- Closes the open upper part of a slot in a joystick's steel can and leads two 1.6 mm supply wires out.
- Datum: middle of the slot's top edge. The slot is 18.8 mm wide and runs down behind this part.
- 12.6 mm below the datum begins a socket's shell, which stands out through the same slot.
- The can has two tapped M3 holes, 2.7 mm above the datum and 6.2 mm to either side.
- The wires pass a rubber grommet made for a 6 mm hole in 1.5 mm sheet. Its inner lip is 8 mm across and must hang free in the slot; its outer flange is 9 mm.
- A pull on the wires ends at this part.
- Dry place, indoors. 4,000 a year; no money for a press tool.

With no press tool, a flat piece cut by laser is the cheapest answer: steel, 1.5 mm thick to suit the grommet's groove, tumbled to take off the burr and zinc plated.

It is 21 mm wide, so it laps the slot by 1.1 mm on each side. Its lower edge lies 11.4 mm below the datum and clears the socket's shell by 1.2 mm. The total height is 17.6 mm.

The grommet's hole is centred 5.1 mm below the slot's top edge. The 8 mm lip then hangs in the slot with 1.1 mm to spare above it.

The screw holes are 3.4 mm, which leaves some room to shift the plate. The narrowest web, above them, is 1.8 mm, more than the sheet's thickness, so the laser leaves it straight.

The part in FreeCAD (millimetres):

```python
"""Lead plate. y points up; the middle of the slot's top edge is at x = 0, y = 29.3, and the can's outer face at z = 0."""

import FreeCAD as App
import Part
from FreeCAD import Vector

SHEET = 1.5
M3_CLEAR = 3.4
PLATE_W, PLATE_Z, PLATE_R, GROMMET_Z, GROMMET_HOLE = 21, (17.9, 35.5), 2.5, 24.2, 6
PLATE_SCREWS = [(-6.2, 32), (6.2, 32)]

plate = Part.makeBox(PLATE_W, PLATE_Z[1] - PLATE_Z[0], SHEET, Vector(-PLATE_W / 2, PLATE_Z[0], 0))
corners = [e for e in plate.Edges if abs(e.tangentAt(e.FirstParameter).z) > 0.99]
plate = plate.makeFillet(PLATE_R, corners)

holes = [Part.makeCylinder(M3_CLEAR / 2, SHEET, Vector(x, y, 0)) for x, y in PLATE_SCREWS]
holes.append(Part.makeCylinder(GROMMET_HOLE / 2, SHEET, Vector(0, GROMMET_Z, 0)))

result = plate.cut(holes)
Part.show(result)
```
